This is the lid of a fogging robot's head, at the top of its mast, where the mist comes out. 200 a year.

The lower half of the head is an ABS bowl, 262 mm across at its rim, with a 3 mm wall. Inside the joint stands a band of 255.6 mm outside diameter that reaches 6 mm above the rim. Take the rim as zero height; the head may rise 100 above it.

Fog comes up the middle with very little pressure, through a pipe whose narrowest bore is 60 mm, so the outlets must not be tighter than that. Mist should leave evenly all round, upward and outward. What condenses inside has to run down into the bowl. People shove the robot here: 110 N sideways, 10 mm above the rim. Disinfectant wets both faces all night.

A shallow cap, open below, leaves a simple tool, so I vacuum-form it in ABS with a 3 mm wall, the same plastic as the bowl, and cement it to bowl and band. The skirt has 1.1° of draft and meets the crown in a 10 mm radius.

The crown has a radius of 325 and tops out at 52. Drops on its inside creep outward and down the skirt into the bowl.

Ten 22 mm holes on a 210 mm circle make 3,800 mm², against 2,830 for a 60 mm bore, so the fog is not held back here. They are drilled square to the crown, which tilts them outward by 19°, and 43 mm of wall stay between neighbours.

The shove goes into the band over 6 x 803 mm of bond: 110 N / 4,800 mm² is 0.02 MPa on average. The crown stiffens the skirt just above.

The part in CadQuery (millimetres):

```python
"""Head dome. z is the height above the floor: the bowl's rim, zero in the brief, lies at z = 1222."""

import math
import cadquery as cq

GLUE_LINE = 0.1
HEAD_D = 262
HEAD_WALL = 3
HEAD_TOP = 1274
DOME_R = 325
DOME_EDGE = 10
HEAD_SEAM, HEAD_DRAFT = 1222, 1.1  # two formed halves, bonded at the rim
OUTLETS, OUTLET_D, OUTLET_R = 10, 22, 105


def dome_body(inset, past=0):
    lean, r, centre = math.tan(math.radians(HEAD_DRAFT)), HEAD_D / 2 - inset, HEAD_TOP - DOME_R
    ball = cq.Workplane(origin=(0, 0, centre)).sphere(DOME_R - inset)
    return (
        cq.Workplane("XZ")
        .polyline([
            (0, HEAD_SEAM - past),
            (r + past * lean, HEAD_SEAM - past),
            (r - (HEAD_TOP - HEAD_SEAM) * lean, HEAD_TOP),
            (0, HEAD_TOP),
        ])
        .close()
        .revolve(360, (0, 0), (0, 1))
        .intersect(ball)
        .edges(cq.selectors.NearestToPointSelector((0, 0, (HEAD_SEAM + HEAD_TOP) / 2)))
        .fillet(DOME_EDGE - inset)
    )


def make_head_dome():
    dome = dome_body(0, -GLUE_LINE).cut(dome_body(HEAD_WALL, 1))
    outlet = (
        cq.Workplane("XY")
        .circle(OUTLET_D / 2)
        .extrude(2 * HEAD_WALL, both=True)
        .translate((0, 0, DOME_R))
        .rotate((0, 0, 0), (1, 0, 0), math.degrees(math.asin(OUTLET_R / DOME_R)))
        .translate((0, 0, HEAD_TOP - DOME_R))
    )
    for k in range(OUTLETS):
        dome = dome.cut(outlet.rotate((0, 0, 0), (0, 0, 1), 360 * k / OUTLETS))
    return dome


result = make_head_dome()
```
